Each rubber track of our window robot runs on two pulleys between a frame and an outer plate. The plate is yours.

Datum: the drive axle, x toward the idler, heights outward from the plate's face beside the track.

- x 0: a bronze bush, 7 mm outside and 4 mm long, starts at that face. It carries up to 65 N when the drive stalls.
- x 28 and 62: the frame's posts meet the face. Each has a spigot 5 mm in diameter and 1.2 mm high, with a pilot hole for a 2.9 mm screw.
- x 90: the idler's 5 mm pin ends 5.8 mm out. It shifts 1 mm each way along x to tension the track, and pulls up to 30 N. An M2.5 screw along x, 3.6 mm out, draws it; the screw's head bears at x 96.5.

There is 6.4 mm of room outward, and the glass is 18 mm below the axle. Water gets in. 100,000 a year.

Two axles have to stay parallel in a space 6.4 mm deep, so stiffness counts more than strength. Glass-filled nylon, PA6-GF30, gives it, and injection moulding forms every seat in one shot.

The plate is 106 x 20 mm. Its web is only 2 mm thick, but a 1.5 mm rim brings the edge up to 4 mm, which stiffens it for little material.

The bush is pressed into a 6.94 mm bore. At 65 N the bore sees 65 / (7 x 4) = 2.3 MPa. Its outer end is closed by 1.4 mm, which keeps grit off the bearing.

Pockets of 5.25 mm fit over the posts' spigots, so the track's pull goes through these and not through the screws. At the other end a 5.8 mm deep block has a slot 5.08 mm wide, long enough for 1 mm of travel each way. A notch lets the tensioning screw through to the pin, and the block's end takes its head.

The part in FreeCAD (millimetres):

```python
"""Side plate.

x = 0 is midway between the axles, y = 0 is the glass, and z points outward.
The brief's datum, the drive axle at the plate's face beside the track, is at (-45, 18, 107).
"""

import math
import FreeCAD as App
import Part
from FreeCAD import Vector

DRAFT = 0.6
WHEELBASE = 90
AXLE = 18
DRIVE_AT, IDLER_AT = (-WHEELBASE / 2, AXLE), (WHEELBASE / 2, AXLE)
PLATE_FACE = 107
PLATE_TOP = 110
IDLER_PIN, IDLER_PIN_LENGTH, IDLER_PIN_Z = 5, 32.6, 80.2
TAKE_UP = 1
TAKE_UP_END = 2.2
TAKE_UP_FACE = WHEELBASE / 2 + 6.5
TAKE_UP_ZS = (IDLER_PIN_Z + TAKE_UP_END, IDLER_PIN_Z + IDLER_PIN_LENGTH - TAKE_UP_END)
BUSH_D = 7
BUSH_LENGTH = 4
PLATE_SCREWS = [(-17, AXLE), (17, AXLE)]
CLEAR = 3.3


def outline(x0, x1, y0, y1, z, left_radius=0, right_radius=0):
    """A rectangle at height z, with round corners of one radius at its left and one at its right."""
    if not left_radius:
        return Part.makePolygon([Vector(x0, y0, z), Vector(x1, y0, z), Vector(x1, y1, z), Vector(x0, y1, z), Vector(x0, y0, z)])
    l, r = left_radius, right_radius
    centres = [(x1 - r, y1 - r, r), (x0 + l, y1 - l, l), (x0 + l, y0 + l, l), (x1 - r, y0 + r, r)]
    arcs = [Part.makeCircle(radius, Vector(x, y, z), Vector(0, 0, 1), 90 * i, 90 * i + 90)
            for i, (x, y, radius) in enumerate(centres)]
    edges = []
    for i, arc in enumerate(arcs):
        following = arcs[(i + 1) % 4]
        edges += [arc, Part.makeLine(arc.valueAt(arc.LastParameter), following.valueAt(following.FirstParameter))]
    return Part.Wire(edges)


def pull(x0, x1, y0, y1, start, end, left_radius=0, right_radius=0):
    """A block from one level to another; it narrows by the draft on its way."""
    d = abs(end - start) * math.tan(math.radians(DRAFT))
    near = outline(x0, x1, y0, y1, start, left_radius, right_radius)
    far = outline(x0 + d, x1 - d, y0 + d, y1 - d, end,
                  left_radius and left_radius - d, right_radius and right_radius - d)
    return Part.makeLoft([near, far], True, True)


def disc(diameter, spot, start, end, draft=DRAFT):
    height = end - start
    radius = diameter / 2
    return Part.makeCone(radius, radius - height * math.tan(math.radians(draft)), height, Vector(*spot, start))


def bore(diameter, spot, start, end):
    return Part.makeCylinder(diameter / 2, end - start, Vector(*spot, start))


def take_up(face, end, screw_z):
    """The slot for the idler's pin, from a face to the end of its block, and the notch for its screw."""
    x, y = IDLER_AT
    width, length = IDLER_PIN + 0.08 + 2 * TAKE_UP, IDLER_PIN + 0.08
    slot = outline(x - width / 2, x + width / 2, y - length / 2, y + length / 2, face, IDLER_PIN / 2, IDLER_PIN / 2)
    notch = pull(x - 8, x + 8, y - 1.4, y + 1.4, end, screw_z - 1.4)
    return [Part.Face(slot).extrude(Vector(0, 0, end - face)), notch]


def take_up_block(start, end):
    return pull(2 * IDLER_AT[0] - TAKE_UP_FACE, TAKE_UP_FACE, AXLE - 4.6, AXLE + 4.6, start, end, 1.5, 1.5)


face, end, left = PLATE_FACE + 2, IDLER_PIN_Z + IDLER_PIN_LENGTH, DRIVE_AT[0] - 10

plate = pull(left, TAKE_UP_FACE - 0.1, AXLE - 10, AXLE + 10, PLATE_FACE, face + 2, 9.5, 4)
plate = plate.cut(pull(left + 1.5, TAKE_UP_FACE - 1.6, AXLE - 8.5, AXLE + 8.5, face + 2, face, 8, 2.5))

solids = [disc(BUSH_D + 3.6, DRIVE_AT, face, PLATE_FACE + BUSH_LENGTH + 1.4)]
solids += [disc(7.6, spot, face, PLATE_TOP) for spot in PLATE_SCREWS]
solids.append(take_up_block(PLATE_FACE, end))
for solid in solids:
    plate = plate.fuse(solid).removeSplitter()

cuts = [
    bore(BUSH_D - 0.06, DRIVE_AT, PLATE_FACE, PLATE_FACE + BUSH_LENGTH),
    disc(BUSH_D + 0.6, DRIVE_AT, PLATE_FACE, PLATE_FACE + 0.5, 36),
]
cuts += take_up(PLATE_FACE, end, TAKE_UP_ZS[1])
cuts += [bore(5.25, spot, PLATE_FACE, PLATE_FACE + 1.4) for spot in PLATE_SCREWS]
cuts += [bore(CLEAR, spot, PLATE_FACE, PLATE_TOP) for spot in PLATE_SCREWS]
for tool in cuts:
    plate = plate.cut(tool)

result = plate.removeSplitter()
Part.show(result)
```
